- Holds a drill bush off to the side of a surgical robot's tool axis, so the surgeon can see past the arm.
- Datum: centre of the tool holder's flat face, z outward.
- The holder has an M6 thread in the middle for a 22 mm hand screw, and 4 mm dowels at x = 19 and -22 that stand 5 mm out.
- The bush is 20 mm in diameter. Its axis runs parallel to x at z = 179, with its middle at x = -100. An M6 ball plunger from the side holds it.
- 50 N sideways (along y) at the bush; it should give less than 0.3 mm.
- Removed after every operation and steam sterilised.
- 60 a year.

Steam and disinfectant call for stainless steel, and 316 stands both. The shape is a foot, a cranked bar and a round head. Investment casting gives it in one piece, with no weld seam to trap dirt; only the foot's face, the holes and the bush's seat are machined.

Stiffness sets the bar, not strength. It is 12 by 16 mm with the 16 along the push. At the foot 50 N × 169 mm gives about 18 MPa. The bush moves 0.13 mm by bending, the crank included, and about 0.1 mm by twist, 0.23 mm together.

The foot is 60 mm across and 10 thick. With 3.3 kN from the screw, set to 4 Nm by key, it stays shut up to F × D/8 = 25 Nm, against 9 Nm from the push. The dowels' unequal distances stop it going on back to front. The bar starts 15 mm off centre and clears the hand screw by 4 mm. The head is 32 mm across and long.

The part in build123d (millimetres):

```python
"""Guide. z counts from the robot's wrist axis: the holder's face, the brief's datum, lies at z = 156."""

import math
from functools import cache
from build123d import *

LEAD_IN = 0.5
CLEAR = {2: 2.4, 2.5: 2.9, 3: 3.4, 4: 4.5, 5: 5.5, 6: 6.6, 8: 9, 10: 11, 12: 13}
SLIP = 0.03
DIAL = 0.01
ADAPTER_Z = 156
GUIDE_DOWELS = [(19, 0), (-22, 0)]
GUIDE_AT, GUIDE_HEAD, GUIDE_BAR, GUIDE_FOOT = (-100, 335), 32, (12, 16), (60, 10)
GUIDE_PATH = [(-15, ADAPTER_Z + 5), (-15, 284), (-94, 316), (-94, 330)]
BUSH_SEAT = 20
CUT = Mode.SUBTRACT


def outline(corners):
    """A face through corners (u, v) or (u, v, radius)."""
    runs = []
    for k, corner in enumerate(corners):
        before, here, after = (Vector(*c[:2]) for c in (corners[k - 1], corner, corners[(k + 1) % len(corners)]))
        back, on, radius = (before - here).normalized(), (after - here).normalized(), corner[2] if len(corner) > 2 else 0
        half = math.radians(back.get_angle(on)) / 2
        reach, bulge = radius / math.tan(half), radius / math.sin(half) - radius
        runs.append((here + back * reach, here + (back + on).normalized() * bulge, here + on * reach) if radius else (here,))
    edges = []
    for run, following in zip(runs, runs[1:] + runs[:1]):
        if len(run) == 3:
            edges.append(Edge.make_three_point_arc(*run))
        if (following[0] - run[-1]).length > 1e-5:
            edges.append(Edge.make_line(run[-1], following[0]))
    return Face(Wire(edges))


def disc(diameter, centre=(0, 0)):
    return Face(Wire.make_circle(diameter / 2, Plane((*centre, 0))))


def bent(path, thickness, radius):
    """The section of a bent sheet: the metal lies to the left of the path."""
    points = [Vector(*p) for p in path]
    ways = [(b - a).normalized() for a, b in zip(points, points[1:])]
    right, left = [], []
    for k, point in enumerate(points):
        a, b = ways[max(k - 1, 0)], ways[min(k, len(ways) - 1)]
        other = point + Vector(-a.Y - b.Y, a.X + b.X) * (thickness / (1 + a.dot(b)))
        radii = (0, 0) if k in (0, len(ways)) else (radius + thickness, radius) if a.cross(b).Z > 0 else (radius, radius + thickness)
        right.append((point.X, point.Y, radii[0]))
        left.append((other.X, other.Y, radii[1]))
    return outline(right + left[::-1])


def level(z, centre=(0, 0)):
    return Plane((*centre, z))


def under(z, centre=(0, 0)):
    """Looks down; v runs toward -y."""
    return Plane((*centre, z), x_dir=(1, 0, 0), z_dir=(0, 0, -1))


def flank(side, y=0.0, x=0.0, z=0.0):
    """Looks out of the near (-1) or far (1) side; v runs up."""
    return Plane((x, side * y, z), x_dir=(-side, 0, 0), z_dir=(0, side, 0))


def pad(plane, sketch, start, end, mode=Mode.ADD):
    """Extrudes a sketch (a face, or its corners) between two heights over its plane."""
    face = sketch if isinstance(sketch, Face) else outline(sketch)
    extrude(plane.offset(start) * face, amount=end - start, dir=plane.z_dir, mode=mode)


def spin(profile, plane=Plane.XY, mode=Mode.ADD):
    """Revolves (radius, height) or (radius, height, fillet) about the plane's normal."""
    section = Plane(plane.origin, x_dir=plane.x_dir, z_dir=-plane.y_dir) * outline(profile)
    revolve(section, Axis(plane.origin, plane.z_dir), mode=mode)


def steps(*lands, edge=LEAD_IN):
    """One side of a turned profile from lands (diameter, from, to), with a chamfer on each edge that stands out; a bore's diameters are negative."""
    points = []
    for k, (diameter, start, end) in enumerate(lands):
        way, r = math.copysign(1, end - start), diameter / 2
        fall = [r - lands[n][0] / 2 if 0 <= n < len(lands) else 9 for n in (k - 1, k + 1)]
        first, last = (diameter and drop > 1.5 * edge > 0 for drop in fall)
        points += [(abs(r - edge), start), (abs(r), start + way * edge)] if first else [(abs(r), start)]
        points += [(abs(r), end - way * edge), (abs(r - edge), end)] if last else [(abs(r), end)]
    return points


def turned(outside, bore=(), plane=Plane.XY, edge=LEAD_IN):
    """Revolves a stepped piece; both lists hold lands (diameter, from, to), rising."""
    inside = [(-d, a, b) for d, a, b in bore] or [(0, outside[0][1], outside[-1][2])]
    spin(steps(*outside, edge=edge) + steps(*inside, edge=edge)[::-1], plane)


def ring(outer, inner, start, end, plane=Plane.XY, edge=0.0):
    turned([(outer, start, end)], [(inner, start, end)] if inner else (), plane, edge)


def seat(plane, *lands):
    """Bores lands (diameter, depth) into a face, each with its lead-in; the last ends square."""
    points, top = [(0, 0)], 0
    for k, (diameter, depth) in enumerate(lands):
        room = k == 0 or lands[k - 1][0] - diameter > 3 * LEAD_IN
        points += [(diameter / 2 + LEAD_IN, -top), (diameter / 2, -top - LEAD_IN)] if room else [(diameter / 2, -top)]
        points.append((diameter / 2, -depth))
        top = depth
    spin([*points, (0, -top)], plane, CUT)


def drill(plane, spots, diameter, depth):
    with Locations(plane), Locations(*spots):
        Cylinder(diameter / 2, depth, align=(Align.CENTER, Align.CENTER, Align.MAX), mode=CUT)


def ream(plane, spots, diameter, depth):
    """Blind dowel holes, drilled a little deeper."""
    drill(plane, spots, diameter, depth)
    drill(plane, spots, round(diameter - 0.2, 1), depth + 1.5)


def guide_plane(height=0.0):
    """On the guide's head, looking up its bore."""
    return Plane((GUIDE_AT[0] + GUIDE_HEAD / 2 + height, 0, GUIDE_AT[1]), x_dir=(0, 0, 1), z_dir=(1, 0, 0))


def plunger_plane():
    return flank(-1, GUIDE_HEAD / 2, *GUIDE_AT)


@cache
def guide_casting(stock=0.0):
    with BuildPart() as guide:
        pad(flank(-1), bent(GUIDE_PATH, GUIDE_BAR[0], 6), -GUIDE_BAR[1] / 2, GUIDE_BAR[1] / 2)
        fillet(guide.faces().sort_by(Axis.Y)[0].edges() + guide.faces().sort_by(Axis.Y)[-1].edges(), 2.5)
        pad(level(ADAPTER_Z), disc(GUIDE_FOOT[0]), -stock, GUIDE_FOOT[1])
        ring(GUIDE_HEAD, 0, -GUIDE_HEAD, 0, guide_plane())
    return guide.part


@cache
def make_guide():
    with BuildPart() as guide:
        add(guide_casting())
        drill(under(ADAPTER_Z), [(0, 0)], CLEAR[6], GUIDE_FOOT[1])
        ream(under(ADAPTER_Z), GUIDE_DOWELS, 4 + SLIP, 5.5)
        seat(guide_plane(), (BUSH_SEAT + DIAL, GUIDE_HEAD))
        drill(plunger_plane(), [(0, 0)], 6, GUIDE_HEAD / 2)
    return guide.part


result = make_guide()
```
